A handwheel tilts a puffing cannon through a worm, and this shaft joins the two. Measure from the rear face of the handwheel's hub.

- The hub is 56 mm long, with a 30 mm bore and an 8 mm cross hole at 44.
- Plain iron bushes, bored 30, stand at 305 to 337 and 583 to 615.
- The worm has a 30 mm bore. Its middle is at 460, and it has an 8 mm cross hole at 420.
- Thrust bearings with 30 mm bores sit between worm and bushes.

Shaft, worm and handwheel float together up to 9 mm each way when the gun fires, and must not leave the bushes. A shot then loads the worm's teeth, 28 mm from the axis, with 12 kN lengthwise and 4.4 kN sideways. By hand it sees 48 Nm. The ends are exposed to steam and damp. One a machine, 100 a year.

Hub, bushes, worm and thrust bearings are all bored 30, so a plain bar serves, with no shoulders to turn. I take bright C45 and grind it to 29.92 mm. The 0.08 mm of play lets it turn and slide in the bushes and lets worm and bearings slip on. Chrome plating protects the exposed ends.

Two 8 mm holes go right across, at 44 and 420 mm, for pins through hub and worm.

The hole at the worm is the weakest section. The rear bush carries 4.4 / 2 + 12 x 28 / 278 = 3.4 kN, 99 mm away, which gives 337 Nm. With the hole at its worst angle, the section modulus is about 1,440 mm³, so the stress is 235 MPa. That leaves out the worm's own stiffness, and drawn C45 bears it.

The bar is 690 mm long and stands 75 mm out of the front bush, so the 9 mm float cannot draw it in.

CAD program (CadQuery, mm):

```python
"""Worm shaft."""

import cadquery as cq

PIN = 8
PLAY = 0.08
TILT_X = 520
WORM_L = 60
WORM_HUB_L = 20
WORM_SHAFT, WORM_SHAFT_X, WORM_SHAFT_L = 30, 60, 690
TILT_PIN_X = 104
WORM_PIN_X = TILT_X - (WORM_L + WORM_HUB_L) / 2

pins = (
    cq.Workplane("YZ")
    .pushPoints([(0, x - WORM_SHAFT_X) for x in (TILT_PIN_X, WORM_PIN_X)])
    .circle(PIN / 2)
    .extrude(WORM_SHAFT / 2, both=True)
)

result = (
    cq.Workplane("XY")
    .circle((WORM_SHAFT - PLAY) / 2)
    .extrude(WORM_SHAFT_L)
    .cut(pins)
)
```
